Keys in a pocket organizer need an axle that also ties its two plates together. Measure from the top plate's outer face, inward.

- Top plate: 0 to 2.0 mm, hole 4.5 mm, with a 0.2 mm chamfer outside that clears the fillet under the post's head. The post goes in from outside and must not turn when the screw does. The plate's end is 5.5 mm from the axis.
- Washers (bore 4.3) and keys (holes from 4.2): 2.0 to 11.8 mm. Other key sets end between 11.8 and 12.5.
- Bottom plate: starts where the stack ends, hole 4.3 mm for 0.95 mm, then a wider recess. The post must locate it.
- Screw: M3 x 0.5, entering from the bottom plate. Its head's underside is at 13.95 mm and its tip at 1.95; both shift with the stack. It needs 3 mm of thread, and its head must never reach the post.

Loads: 120 N along the axis, and 100 N sideways from a key at 10.5 mm. Damp pocket; 200,000 a year.

A 4.0 mm barrel leaves 0.2 mm of play in the smallest key hole. It ends at 12.8 mm: 1.0 mm inside the bottom plate and 1.15 mm short of the screw's head. A short taper at the tip leads keys and plate on. With the tallest stack only this taper, 0.3 mm long, enters the plate, which can slip sideways up it: the post then fails to locate the plate. The barrel must be 0.5 mm longer, to 13.3 mm. That puts 0.5 mm of its full diameter in the plate with the tallest stack, and with the lowest still leaves 0.5 mm to the screw's head when this seats on the plate at 13.8 mm.

The post is cold headed from stainless 304, which stands the damp. Its 10 x 1.8 mm head is 2.2 times the neck, a modest upset. The neck carries a knurl, 4.6 mm across, that bites into the 4.5 mm hole. Neck and taper end at 1.9 mm, clear of the washers.

The thread is tapped 8 mm deep from the head and runs out into a 3.1 mm bore drilled from the tip. The screw engages 4.25 mm, or 3.55 mm with the tallest stack.

Held by the top plate alone, the barrel sees 100 x 8.6 / 4.3 mm³ + 120 / 5.5 mm² = 222 MPa. Soft 304 yields near 205 MPa, so it may bend slightly: the price of small key holes.

The model, in FreeCAD:

```python
"""Post. The keys' axle; the knurl is drawn as a plain neck"""

import FreeCAD as App
import Part
from FreeCAD import Vector

PLATE_T = 2
POST_PITCH = 75
SEAT_D = 4.5
HEAD_D, HEAD_H, HEAD_R = 10, 1.8, 0.8
THREAD_D = 3
MOUTH_D = 3.3
BARREL_D = 4  # passes the usual hole of a house key, 4.2 and over
BARREL_ENTRY = 1  # the tip locates the bottom plate and stays clear of the screw's head
LEAD_W, LEAD_L = 0.2, 0.3  # the tip's lead-in for keys, washers and plate
THREAD_L, BORE_D = 8, 3.1  # the post is tapped from its head; the rest of the barrel clears the screw
NECK_D, NECK_L, NECK_LEAD = SEAT_D + 0.1, 1.5, 0.4  # over its knurl, which keeps the pressed post from spinning
ROOT_R = 0.2
WASHER_T = 0.3
FILLER_T = 1
KEY_T, DIMPLE_T = 2, 2.3
NEAR, FAR = -POST_PITCH / 2, POST_PITCH / 2
SPACER = ["Washer", "Filler washer", "Filler washer", "Washer"]
STACKS = {NEAR: ["Washer", "Cabinet key", *SPACER, "Dimple key", *SPACER],
          FAR: ["Washer", "Door key", "Washer", "Gate key", *SPACER, "Washer", "Mailbox key", "Washer"]}
KEYS = {"cabinet": 51, "dimple": 242, "door": 316.5, "gate": 246, "mailbox": 272}  # the way each key points
THICKNESS = {f"{key.title()} key": KEY_T for key in KEYS} | {"Dimple key": DIMPLE_T, "Washer": WASHER_T, "Filler washer": FILLER_T}
STACK_H = sum(THICKNESS[piece] for piece in STACKS[FAR])  # any set of keys is levelled to this, or up to 0.7 more: four keys of 2.2 fit a post
BARREL_L = PLATE_T + STACK_H + BARREL_ENTRY
BORE_L = HEAD_H + BARREL_L - THREAD_L


def circles_at(solid, z):
    """The solid's circular edges centred at height z."""
    return [e for e in solid.Edges if isinstance(e.Curve, Part.Circle) and abs(e.Curve.Center.z - z) < 1e-6]


def headed(height, *shank):
    """A low round head standing on z = 0, over a shank given by its (radius, z) corners from the tip up."""
    corners = [(0, shank[0][1]), *shank, (HEAD_D / 2, 0), (HEAD_D / 2, height), (0, height)]
    outline = Part.makePolygon([Vector(r, 0, z) for r, z in corners + corners[:1]])
    solid = Part.Face(outline).revolve(Vector(0, 0, 0), Vector(0, 0, 1), 360)
    solid = solid.makeFillet(HEAD_R, circles_at(solid, height))
    return solid.makeFillet(ROOT_R, circles_at(solid, 0))


POST_SHANK = [(BARREL_D / 2 - LEAD_W, -BARREL_L), (BARREL_D / 2, LEAD_L - BARREL_L), (BARREL_D / 2, -NECK_L - NECK_LEAD),
              (NECK_D / 2, -NECK_L), (NECK_D / 2, 0)]

bore = Part.makeCylinder(BORE_D / 2, BORE_L, Vector(0, 0, -BARREL_L))
thread = Part.makeCylinder(THREAD_D / 2, BARREL_L + HEAD_H, Vector(0, 0, -BARREL_L))
mouth_h = (MOUTH_D - THREAD_D) / 2  # 90 degree countersink
mouth = Part.makeCone(THREAD_D / 2, MOUTH_D / 2, mouth_h, Vector(0, 0, HEAD_H - mouth_h))

post = headed(HEAD_H, *POST_SHANK).cut(thread).cut(mouth).cut(bore)

result = post
Part.show(result)
```
